Sliding lower half of a bicycle suspension fork, holding wheel and disc brake. Heights are from its feet; fore-and-aft sizes from the plane of the two leg axes, 176 mm apart.

- Stanchions, 31.93 mm, run in bushes 20 mm long: 34 mm outside at height 160, 36 mm at 329. At full travel their plugged ends reach down to height 63.
- Wipers at height 360: 42 mm body, 7 mm deep, 43.6 mm bead; 4 mm of foam below.
- Rods, 10 mm with 8 mm flats, end at height 4, each held by an M6 screw from below. A 20 mm tube stands round each at 8.5.
- Hub 135 mm, axle 9 mm, 32 mm forward, height 18.
- Caliper behind the left leg: M6 posts 74.2 mm apart, 160 mm rotor.
- Tyre: radius 385 mm, width 117 mm.
- The crown sinks to height 379; its sockets are 42.5 mm across.
- M5 mudguard fixings.
- 220 N·m braking; 650 N fore and aft at the axle.
- Salt and mud; 30,000 yearly.

Legs, bridge, dropouts and brake posts have to stay in line, and 30,000 a year pays for a die. So it is one A380 die casting, machined and powder coated with the bores masked.

Each leg is 40 mm across. Its core draws out through the mouth with 0.5 degrees of draft, so the wall grows from about 2.5 mm at the neck to 5 mm at the foot. The upper bush seat is the larger, which lets the lower bush pass. A cast funnel in each floor guides the rod's flats into their seat.

The arch runs in front, 24 mm ahead of the leg axes, and is cut back round each stanchion, 45 mm across, for the crown sockets. Its underside at height 412 clears the tyre by 9 mm. The leg mouths, 51 mm across, come closest to it: at the brief's 176 mm between axes they would leave (176 - 51 - 117) / 2 = 4 mm a side, and a mountain bike needs 6 mm. So the leg axes stand 180 mm apart, which leaves (180 - 51 - 117) / 2 = 6 mm, and the arch's sides stand out with them. The tyre is widest some 15 mm below the widest part of the mouths, which leaves a little for coat and casting tolerance. Dropouts and brake posts stay with the hub, and the posts' feet reach out to the leg. The crown's designer is asked to move each socket out by 2 mm, to 180 mm between axes too. That must be settled before the die is cut, as these legs don't go onto stanchions 176 mm apart. Pockets open to the rear and leave a 4 mm front wall.

Dropout slots are 9.2 mm wide, with nut seats sunk 1.5 mm to hold the axle under braking. Stress at posts and arch is estimated close to yield, so the brake test decides.

CAD program (build123d, mm):

```python
"""Lowers."""

from functools import cache
from math import cos, radians, sin, tan
from build123d import *

LEG_X = 90  # leaves a tyre 117 wide 6 clear of each leg's mouth
AXLE_Y = 32
AXLE_Z = 18
LEG_D, LEG_L, SOLE_D, HEEL_H = 40, 360, 33, 5
MOUTH_D, FLARE_Z, FLARE_TURN = 51, 324, (21.5, 333)
SOLE_T, BOSS_D, FLOOR, ROD_Z, FOOT_HOLE = 5, 21, 8.5, 4, 6.6  # a boss on the sole carries rod and bumper spacer
ROD_SEAT = [(ROD_Z, 0.25), (7, 0.5), (FLOOR, 4)]  # z and play: a funnel leads each rod into a seat that holds its flats
CORE_D, CORE_DRAFT, DRAFT, STOCK = 35.5, 0.5, 1.5, 0.5
WIPER_D = 42
WIPER_SEAT = 7
FOAM_H = 4
BEAD_H = 4
BEAD_GROOVE_D = 44
BUSHES, BUSH_L = {"upper": (36, 329), "lower": (34, 160)}, 20  # seat and its floor
PASS_D, CLEAR_D, CLEAR_Z = 34.5, 33, 58  # room for the lower bush on its way in, and for the stanchion at full travel
ARCH_BACK, ARCH_FRONT, ARCH_KNEE, ARCH_TOP, ARCH_UNDER, CROWN_ROOM = 24, 37.5, 386, 430.5, 412, 45
ARCH_ROWS = [(328, 109, 19, 18), (358, 114.5, 28, 25), (383, 112.5, 35, 24), (408, 109, 40, 22), (438, 106, 43, 20)]  # z, half width, front, corner radius
ARCH_ROOT = [(23, 325), (30, 360), (50, 394)]  # radius and z of its blend into each mouth
ARCH_WALL = 4
ARCH_FLUSH_Z = LEG_L - 14  # its inner edges run flush with the mouths down to here
ARCH_FOOT, FOOT_BLEND, KNEE_BLEND = (5, LEG_L + 0.5), 8, 30  # y and z where its back leaves the mouths, and the radii there and at the knee
ARCH_POCKETS = [[(16, 416), (32, 416), (32, 426), (16, 426)],
                [(37, 416), (51, 416), (57, 425.5), (37, 426)],
                [(55, 415.5), (67, 408), (62, 426)],
                [(71, 405), (86, 407), (77, 417.5), (66, 424)],
                [(73, 400), (72.5, 367), (105, 367), (91, 400)]]  # the last leaves a straight rim over the knee
GATE_LAND = ARCH_TOP - 0.8  # where the gate is milled off
ARCH_HOLE_Z, ARCH_THREAD, GUARD_M = 421, 8, 5  # for a mudguard or lamp
HUB, AXLE_SLOT, DROPOUT_T, DROPOUT_R, DROPOUT_TOP, NUT_SEAT_D = 135, 9.2, 5, 14, 96, 21  # 135 x 9 quick-release hub
DROPOUT_LIP = 1.5  # the nut's seat is sunk so far, so that the brake cannot pull the axle out
DROPOUT_Z = AXLE_Z - 13
HUB_SEAT_H, HUB_SEAT_R, HUB_LEAD = 12, 6, 3.5  # the milled faces that the hub bears on, and the height of their 30 degree lead-in
POST_X, POST_W, POST_L, POST_TILT = -68, 11.5, 12, 12
POST_PITCH, POST_REACH, POST_LEAD, POST_M, POST_DEPTH = 74.2, 55.9, 1.9, 6, 12  # post mount for a 160 rotor
POST_ROOTS, POST_BLEND = [(-77, -63, 1, 21), (-77.1, -63.2, 72, 108)], 2  # x and z of their feet, which reach into the leg
POST_CORE_D = 3.4  # a cored lead inside each thread
POST_WEBS = [[(-61, -13.5), (-65.7, -6.5), (-66, 1)], [(-61, -29.5), (-66.8, -20), (-67.3, 1)]]  # below its thread a post thins to a web
EYELET_Y, EYELET_R, EYELET_W = -24, 6.5, 9.5  # for mudguard stays
ROD_D = 10
ROD_FLATS = 8
COARSE = {3: 0.5, 5: 0.8, 6: 1, 8: 1.25}  # metric pitches
UPRIGHT = (Align.CENTER, Align.CENTER, Align.MIN)


def turned(*corners, mode=Mode.ADD):
    """A body of revolution about Z through (diameter, z) corners."""
    section = Face(Wire.make_polygon([(d / 2, 0, z) for d, z in corners]))
    return revolve(section, Axis.Z, mode=mode)


def barrel(d, z0, z1, draft=0, mode=Mode.ADD):
    """A round that is d across at z0 and narrows toward z1 by its draft."""
    return turned((0, z0), (d, z0), (d - 2 * abs(z1 - z0) * tan(radians(draft)), z1), (0, z1), mode=mode)


def bore(d, z0, z1, draft=0):
    return barrel(d, z0, z1, draft, Mode.SUBTRACT)


def drilled(d, at, along, depth, mouth=None):
    """A hole with its drill's point."""
    hole = turned((0, -0.5), *(mouth or [(d, -0.5)]), (d, depth), (0, depth + 0.3 * d), mode=Mode.PRIVATE)
    add(Plane(at, z_dir=along) * hole, mode=Mode.SUBTRACT)


def tapped(m, at, along, depth):
    """A blind thread at its major diameter, drilled three pitches deeper."""
    core = m - COARSE[m]
    drilled(core, at, along, depth + 3 * COARSE[m], [(m, -0.5), (m, depth), (core, depth)])


def post_face(which):
    """The face of the lower (0) or upper (1) brake post; its normal points to the caliper."""
    out, along = Vector(0, -cos(radians(POST_TILT)), -sin(radians(POST_TILT))), Vector(0, -sin(radians(POST_TILT)), cos(radians(POST_TILT)))
    return Plane(Vector(POST_X, AXLE_Y, AXLE_Z) + out * POST_REACH + along * (POST_LEAD + which * POST_PITCH), x_dir=(1, 0, 0), z_dir=out)


@cache
def post(which):
    face = post_face(which)
    outer, inner, z0, z1 = POST_ROOTS[which]
    with BuildPart() as post:
        with BuildSketch(Plane.XZ.offset(-0.5)) as root, Locations(((inner + outer) / 2, (z0 + z1) / 2)):  # bites into the dropout
            Rectangle(inner - outer, z1 - z0)
            fillet(root.vertices().group_by(Axis.X)[0], 4)
        with BuildSketch(face.offset(STOCK)) as pad:
            Rectangle(POST_W, POST_L)
            fillet(pad.vertices().group_by(Axis.X)[0], 1.5)
        loft()
    return post.part


@cache
def post_relief(which):
    web, (_, _, z0, z1) = POST_WEBS[which], POST_ROOTS[which]
    with BuildPart() as relief:
        with BuildSketch(Plane.XY.offset(z0 - 2 * POST_BLEND)) as plan:
            Polygon((web[0][0], web[-1][1]), *web[::-1], align=None)
            fillet(plan.vertices().sort_by(Axis.Y)[1], 15)
        extrude(amount=z1 - z0 + 4 * POST_BLEND)
    return relief.part


@cache
def leg_core():
    step = LEG_L - WIPER_SEAT - FOAM_H
    with BuildPart() as core:
        barrel(CORE_D, step + 1, SOLE_T, CORE_DRAFT)
        bore(BOSS_D, SOLE_T, FLOOR, 8)
        for z, play in ROD_SEAT:
            with BuildSketch(Plane.XY.offset(z)):
                Circle((ROD_D + play) / 2)
                Rectangle(2 * ROD_D, ROD_FLATS + play, mode=Mode.INTERSECT)
        loft(ruled=True)
        barrel(WIPER_D - STOCK, LEG_L + 1, step + STOCK, DRAFT)
    return core.part


def arch_envelope(inset=0):
    with BuildPart() as envelope:
        for z, half, front, corner in ARCH_ROWS:
            with BuildSketch(Plane.XY.offset(z)):
                RectangleRounded(2 * (half - inset), 2 * (front - inset), corner - inset)
        loft()
    return envelope.part


@cache
def behind_parting():
    """The rear die's side: the legs' middle plane, which ramps forward to the back of the arch."""
    with BuildPart() as rear:
        with BuildSketch(Plane.YZ) as side:
            Polygon((-100, -60), (0, -60), (0, LEG_L - 0.5), ARCH_FOOT, (ARCH_BACK, ARCH_KNEE), (ARCH_BACK, 480), (-100, 480), align=None)
            for z, radius in ((ARCH_FOOT[1], FOOT_BLEND), (ARCH_KNEE, KNEE_BLEND)):
                fillet(side.vertices().filter_by_position(Axis.Y, z - 0.01, z + 0.01), radius)
        extrude(amount=160, both=True)
    return rear.part


@cache
def arch():
    envelope, floor = arch_envelope(), arch_envelope(ARCH_WALL)
    half = [(71, ARCH_TOP), (120, 374), (120, 330), (LEG_X, 330), (64, ARCH_FLUSH_Z), (70, ARCH_UNDER)]
    with BuildPart() as pockets:
        for corners in ARCH_POCKETS:
            with BuildSketch(Plane.XZ.offset(-10)) as pocket:
                Polygon(*corners, align=None)
                fillet(pocket.vertices(), 1.9)
                offset(amount=0.7)
            extrude(amount=ARCH_FRONT - ARCH_WALL - 10, dir=(0, 1, 0), taper=3)
        mirror(about=Plane.YZ)
        add(floor, mode=Mode.INTERSECT)
    with BuildPart() as trim:
        barrel(CROWN_ROOM, LEG_L, ARCH_TOP)
        with BuildSketch(Plane.XZ.rotated((0, 0, -90))):
            with BuildLine():
                Polyline(ARCH_ROOT[0], (60, ARCH_ROOT[0][1]), (60, ARCH_ROOT[-1][1]), ARCH_ROOT[-1])
                ThreePointArc(*ARCH_ROOT)
            make_face()
        revolve()
    with BuildPart() as arch:
        with BuildSketch(Plane.XZ) as outline:
            Polygon(*half, *[(-x, z) for x, z in half[::-1]], align=None)
            for z, radius in ((ARCH_TOP, 45), (ARCH_UNDER, 22), (ARCH_FLUSH_Z, 20)):
                fillet(outline.vertices().filter_by_position(Axis.Y, z - 0.01, z + 0.01), radius)
        extrude(amount=ARCH_FRONT, dir=(0, 1, 0), taper=DRAFT)
        fillet(arch.faces().sort_by(Axis.Y)[-1].edges(), 3)
        add(envelope, mode=Mode.INTERSECT)
        add([behind_parting(), pockets.part], mode=Mode.SUBTRACT)
        with BuildSketch(Plane.XZ.offset(-ARCH_FRONT)), Locations((8, ARCH_HOLE_Z), (-8, ARCH_HOLE_Z)):
            RectangleRounded(7.6, 8, 2)  # cores the hole's boss from the front
        extrude(amount=8, taper=3, mode=Mode.SUBTRACT)
        with Locations((LEG_X, 0), (-LEG_X, 0)):
            add(trim.part, mode=Mode.SUBTRACT)
    return arch.part


@cache
def lowers_casting():
    outer = HUB / 2 + DROPOUT_T + DROPOUT_LIP
    with BuildPart() as dropout:
        with BuildSketch(Plane.YZ.offset(HUB / 2 - 2)) as side:
            Polygon((0, DROPOUT_Z - 2), (AXLE_Y + DROPOUT_R, DROPOUT_Z), (AXLE_Y + DROPOUT_R, 40), (0, DROPOUT_TOP), align=None)
            fillet(side.vertices().group_by(Axis.X)[-1].sort_by(Axis.Y)[1], 25)
            fillet(side.vertices().sort_by(Axis.Y)[1], 6)
        extrude(amount=12)
        with BuildSketch():
            Polygon((HUB / 2 - 1.4, -2), (outer + 0.6, -2), (outer - 0.1, 50), (HUB / 2 - 0.7, 50), align=None)
        extrude(amount=DROPOUT_TOP + 5, taper=1, mode=Mode.INTERSECT)
        fillet(dropout.edges().filter_by(lambda e: e.center().Y > 1 and abs((e % 0.5).X) < 0.5), 1.2)
    with BuildPart() as eyelet:
        with BuildSketch(Plane.YZ):
            Polygon((EYELET_Y, -4), (-11, 0.8), (-12, 19), (EYELET_Y - 5, 3.5), align=None)
            with Locations((EYELET_Y, 0)):
                Circle(EYELET_R)
        extrude(amount=EYELET_W, both=True)
        with BuildSketch(Plane((0, -8, 10), x_dir=(1, 0, 0), z_dir=(0, -1, -1))):
            Rectangle(EYELET_W + 1, 40)
        extrude(amount=30, taper=2.5, mode=Mode.INTERSECT)
    with BuildPart() as leg:
        with BuildSketch(Plane.XZ.rotated((0, 0, -90))) as section:
            with BuildLine():
                waist = TangentArc((LEG_D / 2, FLARE_Z), FLARE_TURN, tangent=(0, 1))
                flare = TangentArc(waist @ 1, (MOUTH_D / 2, LEG_L - 2), tangent=waist % 1)
                heel = TangentArc((LEG_D / 2, HEEL_H), (SOLE_D / 2, 0), tangent=(0, -1))
                Polyline(flare @ 1, (MOUTH_D / 2 - 1.5, LEG_L), (0, LEG_L), (0, 0), heel @ 1)
                Line(heel @ 0, waist @ 0)
            make_face()
        revolve()
        add(eyelet.part)
    posts, reliefs, parts = [post(0), post(1)], [post_relief(0), post_relief(1)], [arch(), dropout.part, dropout.part.mirror(Plane.YZ)]
    core, lead = leg_core(), barrel(POST_CORE_D, -6, 6, 2)
    leads = [Plane(post_face(n).offset(-4).origin, z_dir=(0, 1, 0)) * lead for n in (0, 1)]
    with BuildPart() as lowers:
        with Locations((LEG_X, 0), (-LEG_X, 0)):
            add(leg.part)
        add(posts)
        fillet(lowers.edges(Select.NEW), POST_BLEND)
        add(reliefs + leads, mode=Mode.SUBTRACT)
        add(parts)
        with Locations((LEG_X, 0), (-LEG_X, 0)):
            add(core, mode=Mode.SUBTRACT)
    return lowers.part


casting = lowers_casting()
with BuildPart() as bores:
    barrel(WIPER_D, LEG_L - WIPER_SEAT - FOAM_H, LEG_L + 1)
    barrel(BEAD_GROOVE_D, LEG_L - WIPER_SEAT, LEG_L - WIPER_SEAT + BEAD_H)
    for d, floor in BUSHES.values():
        barrel(d, floor, LEG_L)
    barrel(PASS_D, BUSHES["lower"][1] + BUSH_L, LEG_L)
    barrel(CLEAR_D, CLEAR_Z, LEG_L)
    barrel(FOOT_HOLE, -1, FLOOR)
with BuildPart() as axle:
    with BuildSketch(Plane.YZ.offset(HUB / 2 - 2)), Locations((AXLE_Y, AXLE_Z - 15)):
        SlotCenterToCenter(30, AXLE_SLOT, rotation=90)
    extrude(amount=12)
    with BuildSketch(Plane.YZ.offset(HUB / 2 + DROPOUT_T)), Locations((AXLE_Y, AXLE_Z)):
        Circle(NUT_SEAT_D / 2)
    extrude(amount=DROPOUT_LIP + 1)
    with BuildSketch(), Locations((HUB / 2 - HUB_SEAT_R, AXLE_Y)):
        SlotCenterToCenter(2 * DROPOUT_R, 2 * HUB_SEAT_R, rotation=90)
    extrude(amount=AXLE_Z + HUB_SEAT_H)
    with BuildSketch(Plane.XY.offset(DROPOUT_Z + HUB_LEAD)), Locations((HUB / 2 - HUB_SEAT_R / 2, AXLE_Y)):
        SlotCenterToCenter(2 * DROPOUT_R, HUB_SEAT_R, rotation=90)
    extrude(amount=-HUB_LEAD - 1.5, taper=-30)
with BuildPart() as lowers:
    add(casting)
    with Locations((LEG_X, 0), (-LEG_X, 0)):
        add(bores.part, mode=Mode.SUBTRACT)
    add([axle.part, axle.part.mirror(Plane.YZ)], mode=Mode.SUBTRACT)
    split(bisect_by=Plane.XY.offset(GATE_LAND), keep=Keep.BOTTOM)
    for face in map(post_face, (0, 1)):
        with Locations(face):
            Box(POST_W + 3, POST_L + 3, 2, align=UPRIGHT, mode=Mode.SUBTRACT)
        tapped(POST_M, face.origin, -face.z_dir, POST_DEPTH)
    tapped(GUARD_M, (0, ARCH_BACK, ARCH_HOLE_Z), (0, 1, 0), ARCH_THREAD)
    for s in (1, -1):
        drilled(GUARD_M, (s * (LEG_X + EYELET_W / 2 + 1), EYELET_Y, 0), (-s, 0, 0), EYELET_W + 2)

result = lowers.part
```
